This part joins a robot's wheel rim to its driven axle. Distances run outward from the face of the outer axle bearing's inner ring, which the part presses on. The axle is 20 mm, ends at 18.5 mm and has a 6 mm key from 2.5 to 18.5 mm, standing 2.5 mm proud. An end screw clamps the stack with 12 kN. A fixed shaft seal for 30 mm runs on the part between 3 and 10 mm. The rim's aluminium web bears at 11 mm, in a 92 mm recess, with four M8 screws from the bearing side on a 76 mm circle. The rim's spokes begin at 20 mm. A 7.6 mm tyre valve stands 45 mm from the axis, midway between two spokes, 33° from the nearest screw. Torque reaches 45 N m in both directions, in mud and rain. 400 are needed yearly.

The key decides the material. At 45 N m it pushes with 4,500 N on 2.5 × 16 mm, which is 112 MPa, reversing with every change of direction. Aluminium would wear loose there, so the hub is C45, turned from bar, with the keyway broached.

Paint against rust would not serve. A coat of about 0.05 mm would overfill the play, 0.03 mm round the flange and 0.01 mm round the axle, and would peel under the seal; left bare, soft C45 would rust and score there. So the hub is nitrocarburised and oxidised all over, which adds only a few micrometres. The sleeve is then polished to Ra 0.2 to 0.8 µm where the seal runs, and the hub is oxidised once more, because polishing thins the oxide. The rim is painted, and the same coat in its 92 mm recess would also overfill the play round the flange, so the rim's designer is asked to mask the recess.

A sleeve, 30 mm outside, is both the seal's running surface and the spacer that passes the 12 kN to the bearing ring. Its end face, about 255 mm² after chamfers and keyway, sees 47 MPa.

The flange is 8 mm thick and ends at 19 mm, 1 mm short of the spokes. In steel, 8 mm of thread is enough for M8, so no nuts are needed on the hidden side. Its diameter of 91.94 mm centres the rim in the 92 mm recess. An 8 mm wide notch, cut in to a radius of 41 mm, lets the valve pass.

CAD program (build123d, mm):

```python
"""Wheel hub. z runs outward; the bearing ring's face, from which the brief counts, is at z = 79."""

import math
from dataclasses import dataclass
from build123d import *

PITCH = {2.5: 0.45, 3: 0.5, 4: 0.7, 5: 0.8, 6: 1, 8: 1.25, 20: 1.5}
CORE = {2.5: 2.05, 3: 2.5, 4: 3.3, 5: 4.2, 6: 5, 8: 6.8, 20: 18.5}
KEYS = {5: (5, 3, 14), 6: (6, 3.5, 16), 8: (7, 4, 14)}  # DIN 6885 by width: height, depth in the shaft, length
KEY_ROOF = 0.3
B6204 = (20, 47, 14)
POINT = math.tan(math.radians(31))  # length of a 118 degree drill's point, in radii
UP = (0, 0, 1)


def polar(radius, angle):
    return (radius * math.cos(math.radians(angle)), radius * math.sin(math.radians(angle)))


def circle_of(diameter, count, z, start=0):
    return [(*polar(diameter / 2, start + 360 * k / count), z) for k in range(count)]


@dataclass(frozen=True)
class Holes:
    """A pattern of holes. out points out of the metal; None means square to the z axis."""

    points: list
    out: tuple
    d: float
    depth: float
    tap: bool = False
    ream: bool = False
    blind: bool = False
    sink: float = 0
    counterbore: tuple = (0, 0)
    pitch: float = 0

    @property
    def lead(self):
        return self.pitch or PITCH[self.d]

    @property
    def drill(self):
        if self.tap:
            return self.d - self.pitch if self.pitch else CORE[self.d]
        return round(self.d - 0.2, 1) if self.ream else self.d

    @property
    def drilled(self):
        """Depth of the drill's full diameter."""
        return self.depth + self.blind * (2 * self.lead if self.tap else 0.7 * self.ream)

    @property
    def mouths(self):
        return [(Vector(p), Vector(self.out or (p[0], p[1], 0)).normalized()) for p in self.points]

    def seats(self, rise=0):
        """Where the screws' heads bear."""
        return [Plane(p + n * (rise - self.counterbore[1]), z_dir=n).location for p, n in self.mouths]

    def exits(self):
        """The far ends, facing away."""
        return [Plane(p - n * self.depth, z_dir=-n).location for p, n in self.mouths]


def tapped(points, out, m, depth, blind=False, **more):
    return Holes(points, out, m, depth, tap=True, blind=blind, **more)


OUTER_BEARING = 65
CLIP_Z = OUTER_BEARING + B6204[2]
HUB_SLEEVE, HUB_D, HUB_FLANGE, HUB_END, HUB_CIRCLE, HUB_START = 30, 92, 90, 98, 76, 12
BEAD_D = 127
RIM_HALF = 41
VALVE_ANGLE, VALVE_R, VALVE_Z, VALVE_NOTCH = 45, 45, 81, 8  # the bent valve looks out between two spokes, with room for a pump head of 24
HUB_TAPS = tapped(circle_of(HUB_CIRCLE, 4, HUB_END, HUB_START), UP, 8, HUB_END - HUB_FLANGE)
SEAT_R = B6204[0] / 2
HUB = [(SEAT_R + 0.01, CLIP_Z, 0.5), (HUB_SLEEVE / 2, CLIP_Z, 1), (HUB_SLEEVE / 2, HUB_FLANGE, -1), (HUB_D / 2 - 0.03, HUB_FLANGE, 0.4), (HUB_D / 2 - 0.03, HUB_END, 0.5), (SEAT_R + 0.01, HUB_END, 0.5)]


def outline(corners):
    """A face through corners (x, y), each with a chamfer, or a radius if negative, as a third number."""
    with BuildSketch() as sketch:
        with BuildLine():
            Polyline(*[c[:2] for c in corners], close=True)
        make_face()
        for x, y, size in (c for c in corners if len(c) > 2):
            corner = sketch.vertices().sort_by_distance((x, y, 0))[0]
            chamfer(corner, size) if size > 0 else fillet(corner, -size)
    shape = sketch.sketch.face()
    return shape if shape.normal_at().Z > 0 else -shape


def section(corners):
    """A turned section, ready to be revolved about z."""
    return Plane.XZ * outline(corners)


def hole_shape(holes):
    r, (wide, deep) = holes.d / 2, holes.counterbore
    corners = [(wide / 2, 0), (wide / 2, -deep), (r, -deep)] if wide else [(holes.sink / 2, 0), (r, r - holes.sink / 2)] if holes.sink else [(r, 0)]
    corners.append((r, -holes.depth))
    if holes.blind and holes.drill < holes.d:
        corners += [(holes.drill / 2, -holes.depth), (holes.drill / 2, -holes.drilled)]
    with BuildPart() as shape:
        revolve(section([(0, 0), *corners, (0, -holes.drilled - holes.blind * POINT * holes.drill / 2)]))
    return shape.part


def cut_holes(*patterns):
    for holes in patterns:
        shape = hole_shape(holes)
        with Locations(*[Plane(p, z_dir=n) for p, n in holes.mouths]):
            add(shape, mode=Mode.SUBTRACT)


def keyway_reach(width, bore):
    return bore / 2 + KEYS[width][0] - KEYS[width][1] + KEY_ROOF


def cut_keyway(width, bore):
    Box(keyway_reach(width, bore), width, 400, align=(Align.MIN, Align.CENTER, Align.CENTER), mode=Mode.SUBTRACT)


def slot(length, width):
    with BuildSketch() as sketch:
        SlotOverall(length, width)
    return sketch.sketch


def valve_notch():
    return Rot(0, 0, VALVE_ANGLE) * Pos(BEAD_D / 2, 0, VALVE_Z - VALVE_NOTCH / 2) * slot(BEAD_D - 2 * VALVE_R + VALVE_NOTCH, VALVE_NOTCH)


def rise(z):
    return Pos(0, 0, z)


# C45, nitrocarburised and oxidised all over, not painted; polished to Ra 0.2 to 0.8 where the seal runs, z = 82 to 89, then oxidised again
with BuildPart() as hub:
    revolve(section(HUB))
    cut_keyway(6, B6204[0])
    extrude(valve_notch(), RIM_HALF, mode=Mode.SUBTRACT)
    cut_holes(HUB_TAPS)

result = hub.part
```
